This cross member closes one end of a crop-spraying drone's rectangular frame and carries three arms: the middle arm on its outer face and a corner arm at each end. Make 40,000 a year.

Datum: its centre; x outward, y along, z up. Everything repeats at −y.
- Length 400, depth 60; side members butt at y 185.
- Ends: the corner arms' bonded spigots, 31.5 × 51.5 at the mouth, 46 deep; channels open inward, their webs slanting away from the outer wall, their flanges drafted 0.5 each. Top and bottom (x, y): M4 screws (−11, 168), (1, 168), (−6, 190), (6, 190); 5 mm pin (−2.5, 179).
- Outer face, x 20 (y, z): arm's M6 screws, from inside, (13, ±17); M4 threads (114, 7), (142, 7), (174, 8); 22 mm cable way (0, 0).
- Inner face: M4 threads (72, ±10); 22 mm ways (112, 0), (185, 0).
- Top (x, y): M4 threads (±12, 98), (±12, 146), (−5, 60), (11, 33); 12 mm way (0, 122).
- Bottom: M4 threads (±10, 72); 22 mm way (0, 112).
- Load: middle arm, 275 N up, 591 outside the outer face; corner arm, 275 N up at (x, y) (242, 945), through its spigot.
- Rain and pesticide.

The middle arm's load twists this member: 275 N × (0.591 + 0.020) m = 168 N m about its axis, half to each end. A closed box suits that. I take a 40 × 60 mm section with 4 mm walls, where 84 N m gives 84,000 / (2 × 36 × 56 × 4) = 5 MPa of shear away from the holes. An open channel would twist far more.

The corner arms load it harder, in bending: 275 N × (0.945 − 0.185) m = 209 N m between the side members. With its corners taken as square, the box has a modulus of (40 × 60³ − 32 × 52³) / (6 × 60) = 11,500 mm³, which gives 18 MPa. The 22 mm ways at y 112 leave about 6,900 mm³, so 30 MPa there. Three times that at the hole's edge, 90 MPa, is still well under the 240 MPa yield of 6061-T6.

The threads set the wall. An M4 screw gets nearly six turns in 4 mm, so brackets and modules screw straight in without inserts. The 32 × 52 mm inside leaves 0.25 mm for adhesive round the spigots' mouths. They bond above and below, where their draft opens the gap to 0.8 mm at the tip, so the adhesive must be a gap-filling paste.

The arm's M6 screws go in from inside the box, so the inner wall has a 12 mm hole opposite each one, which passes the 10 mm head and its key.

The section is constant, so the beam is sawn from 6061-T6 box and drilled and tapped in a jig, then anodised against the spray.

The part in FreeCAD (millimetres):

```python
"""End beam."""

import FreeCAD as App
import Part
from FreeCAD import Vector

SIDES = (1, -1)
UP = (0, 0, 1)
DOWN = (0, 0, -1)
PITCH = {3: 0.5, 4: 0.7, 5: 0.8, 6: 1, 8: 1.25, 12: 1.75}
BEAM_Z, BEAM_H = 538, 60
FRAME_Y = 200  # half the width
END_X, END_W, END_WALL, END_R = 265, 40, 4, 6
SIDE_W = 30
SIDE_Y = FRAME_Y - SIDE_W / 2
SPIGOT_SCREWS = [(END_X + x - back, y) for x in (-6, 6) for back, y in ((5, 168), (0, 190))]
FRAME_PIN_D = 5
END_PIN = (262.5, 179)
WINDOW_D = 22
WINDOW_Y = SIDE_Y
LEAD_HOLE_Y = 112
COVER_SCREW = (260, 60)
CLIP_HOLE_X = 12
NOSE_CLIP = (186, 546)
STUB_SCREWS = [(y, z) for y in (-13, 13) for z in (-17, 17)]
CASE_EAR = 72
CASE_FEET = [(s * CASE_EAR, y) for s in SIDES for y in (-10, 10)]
RTK_Y = 122
RTK_HOLE = 12
RTK_SCREWS = [(x, y) for x in (-12, 12) for y in (-24, 24)]
PUMP_AT = Vector(324, 128, 519)
TRAY_SCREWS_Y = (-14, 14)
TRAY_SCREW_Z = 545
MANIFOLD_SCREW = (276, 33)


def hole(start, along, d, depth):
    return Part.makeCylinder(d / 2, depth, Vector(*start), Vector(*along))


def tapped(start, along, m, depth):
    """A tapped hole that runs through a wall of that depth."""
    return hole(start, along, m, depth + 2 * PITCH[m])


def rounded_bar(width, height, radius):
    """A bar along y with rounded long edges."""
    bar = Part.makeBox(width, 2 * FRAME_Y, height, Vector(-width / 2, -FRAME_Y, -height / 2))
    return bar.makeFillet(radius, [e for e in bar.Edges if e.BoundBox.YLength > FRAME_Y])


def end_beam_holes():
    top, face = BEAM_H / 2, END_W / 2
    holes = [hole((face, 0, 0), (-1, 0, 0), WINDOW_D, 12)]
    for y, z in STUB_SCREWS:
        holes += [hole((face, y, z), (-1, 0, 0), 6.6, 6), hole((-face, y, z), (1, 0, 0), 12, 8)]  # the key reaches the screw through the inner wall
    for y, across in CASE_FEET:
        holes += [tapped((-face, y, across), (1, 0, 0), 4, END_WALL), tapped((across, y, -top), UP, 4, END_WALL)]
    for s in SIDES:
        holes += [hole((x - END_X, s * y, k * top), (0, 0, -k), 4.5, 6) for x, y in SPIGOT_SCREWS for k in SIDES]
        holes += [tapped((x, s * (RTK_Y + y), top), DOWN, 4, END_WALL) for x, y in RTK_SCREWS] + [hole((0, s * RTK_Y, top), DOWN, RTK_HOLE, 8)]
        holes += [tapped((x - END_X, s * y, top), DOWN, 4, END_WALL) for x, y in (COVER_SCREW, MANIFOLD_SCREW)]
        holes += [tapped((face, s * (PUMP_AT.y + y), TRAY_SCREW_Z - BEAM_Z), (-1, 0, 0), 4, END_WALL) for y in TRAY_SCREWS_Y]
        holes += [hole((END_PIN[0] - END_X, s * END_PIN[1], k * top), (0, 0, -k), FRAME_PIN_D, 6) for k in SIDES]
        holes += [tapped((face, s * (NOSE_CLIP[0] - CLIP_HOLE_X), NOSE_CLIP[1] - BEAM_Z), (-1, 0, 0), 4, END_WALL)]
        holes += [hole((-face, s * WINDOW_Y, 0), (1, 0, 0), WINDOW_D, 12), hole((-face, s * LEAD_HOLE_Y, 0), (1, 0, 0), WINDOW_D, 11)]
        holes += [hole((0, s * LEAD_HOLE_Y, -top), UP, WINDOW_D, 11)]
    return holes


beam = rounded_bar(END_W, BEAM_H, END_R)
beam = beam.cut(rounded_bar(END_W - 2 * END_WALL, BEAM_H - 2 * END_WALL, END_R - END_WALL))
for h in end_beam_holes():
    beam = beam.cut(h)

result = beam
Part.show(result)
```
